Dust and stray screws must be kept out of a robot's base from below, where the base stands on a table. In mm from the middle of its four M3 threads, which lie on a 124 square, the underside has a recess 4 deep that runs from x −90 to 92 and y −83 to 83, its corners cut off at about 45° to miss the table screws; a motor ends 1 above the recess's floor, and nothing may stand out below the foot. The closing piece carries no load, comes off when the cables are serviced, and is needed 400 times a year.

The depth of the recess has to be shared between the sheet and the screw heads. A button-head M3 is 1.65 mm high. On a 2 mm sheet it ends 0.35 mm inside the foot's plane, so the base still stands on its own machined face. A 3 mm sheet would leave the heads 0.65 mm proud.

There is no load to carry, so a flat laser-cut piece of 5052 aluminium is enough. It does not rust, and I leave it bare because nobody sees it.

The outline follows the recess 0.5 mm inside its edge, so the sheet drops in without fitting. Four 3.4 mm holes take the screws. The sheet stays flat and rests on the recess's floor, which keeps it 1 mm off the end of the motor.

The model, in build123d:

```python
"""Sole."""

import math
from collections import namedtuple
from functools import cache
from build123d import *

HERE = Location()
LEAD = 0.5
PITCH = {3: 0.5, 4: 0.7, 5: 0.8, 6: 1, 8: 1, 10: 1.5, 16: 1.5}
CLEAR = {3: 3.4, 4: 4.5, 5: 5.5, 6: 6.6}
PAD_R = 2.7  # corner radius of a sector cut
SOLE_T = 2
SOLE = ((86, 36, 6), (45, 77, 6), (-45, 77, 6), (-84, 36, 6), (-84, -36, 6), (-45, -77, 6), (45, -77, 6), (86, -36, 6))


def tangents(circles, inset=0):
    """For each circle of a chain: centre, radius, and the bearings at which the outline meets and leaves it."""
    leave = []
    for (x0, y0, r0), (x1, y1, r1) in zip(circles, (*circles[1:], circles[0])):
        leave.append(math.atan2(y1 - y0, x1 - x0) - math.acos((r0 - r1) / math.hypot(x1 - x0, y1 - y0)))
    chain = []
    for (x, y, r), start, end in zip(circles, (leave[-1], *leave), leave):
        sweep = (end - start) % math.tau if r > 0 else -((start - end) % math.tau)
        chain.append((Vector(x, y), r - inset, start, start + sweep))
    return chain


def outline(shape, inset=0):
    """The closed wire of an outline, moved inward by inset."""
    arcs = [[c + Vector(math.cos(a), math.sin(a)) * r for a in (a0, (a0 + a1) / 2, a1)]
            for c, r, a0, a1 in tangents(shape, inset)]
    return Wire([edge for arc, after in zip(arcs, arcs[1:] + arcs[:1])
                 for edge in (Edge.make_three_point_arc(*arc), Edge.make_line(arc[2], after[0]))])


def rod(place, d, z0, z1):
    return Solid.make_cylinder(d / 2, abs(z1 - z0), Plane(place * Pos(0, 0, min(z0, z1))))


def spun(*profile):
    """A solid of revolution about z through (radius, z); a list among the points is a curved stretch."""
    runs = [[Vector(r, 0, z) for r, z in (part if isinstance(part, list) else [part])] for part in profile]
    edges = []
    for run, after in zip(runs, runs[1:] + runs[:1]):
        edges += [Edge.make_spline(run)] if len(run) > 1 else []
        edges.append(Edge.make_line(run[-1], after[0]))
    return Solid.revolve(Face(Wire(edges)), 360, Axis.Z)


def corners(place, width, height):
    return [place * Pos(a * width / 2, b * height / 2, 0) for a in (1, -1) for b in (1, -1)]


Cut = namedtuple("Cut", "kind place d depth more", defaults=(0,))


def pilot_drill(cut):
    """Size and full depth of the drill that makes a hole, or goes before its tap or reamer."""
    if cut.kind == "tap":
        return cut.d - PITCH[cut.d], cut.depth + 2 * PITCH[cut.d]
    return (round(cut.d - 0.2, 1), cut.depth + 1) if cut.kind == "ream" else (cut.d, cut.depth)


def sector(wide, radius, start, end):
    with BuildSketch() as plan:
        with BuildLine():
            outer, inner = (CenterArc((0, 0), radius + side * wide / 2, start, end - start) for side in (1, -1))
            Line(outer @ 0, inner @ 0)
            Line(outer @ 1, inner @ 1)
        make_face()
        fillet(plan.vertices(), PAD_R)
    return plan.face()


@cache
def cutter(kind, d, depth, more):
    r = d / 2
    with BuildPart() as tool:
        if kind == "face":
            Box(900, 900, 40, align=(Align.CENTER, Align.CENTER, Align.MIN))
        elif kind in ("recess", "spot", "gland"):
            add(rod(HERE, d, -depth, 0))
        elif kind == "seat":
            add(spun((0, 0), (0, -depth), (r, -depth), (r, -LEAD), (r + LEAD, 0)))
        elif kind == "sink":
            add(spun((0, 0), (0, -r), (r, 0)))
        elif kind == "pocket":
            extrude(Face(outline(more)), depth, dir=(0, 0, -1))
        elif kind == "sector":
            extrude(sector(d, *more), depth, dir=(0, 0, -1))
        elif kind in ("track", "slot"):
            with BuildSketch():
                if kind == "slot":
                    SlotCenterToCenter(more, d)
                elif more[2] - more[1] < 360:
                    SlotArc(Edge.make_circle(more[0], start_angle=more[1], end_angle=more[2]), d)
                else:
                    Circle(more[0] + r)
                    Circle(more[0] - r, mode=Mode.SUBTRACT)
            extrude(amount=depth, dir=(0, 0, -1))
        else:
            drill, deep = pilot_drill(Cut(kind, HERE, d, depth))
            step = [(drill / 2, -deep), (drill / 2, -depth)] if drill < d else []
            add(spun((0, 0), (0, -deep - drill / 2 * math.tan(math.radians(20))), *step, (r, -depth), (r, 0)))
    return tool.part.solid()


def machine(features):
    """Takes the features out of the part that is being built: faces and bores one by one, then the holes."""
    drilled = ("hole", "tap", "ream")
    shaped = lambda c: c.place * cutter(c.kind, c.d, c.depth, c.more)
    for cut in features:
        if cut.kind not in drilled:
            add(shaped(cut), mode=Mode.SUBTRACT)
    if holes := [shaped(cut) for cut in features if cut.kind in drilled]:
        add(holes, mode=Mode.SUBTRACT)


SOLE_BOLTS = (124, 124)


def make_sheet(shape, thickness, *holes, window=None, taps=()):
    """A flat piece from its outline, rows of (places, diameter) and an outline to leave open."""
    with BuildPart() as part:
        with BuildSketch():
            add(Face(outline(shape), [outline(window)] if window else None))
            for places, d in holes:
                with Locations(*places):
                    Circle(d / 2, mode=Mode.SUBTRACT)
        extrude(amount=thickness)
        machine(taps)
    return part.part


result = make_sheet(tuple(((x, y, r - 0.5) for x, y, r in SOLE)), SOLE_T, (corners(HERE, *SOLE_BOLTS), CLEAR[3]))
```
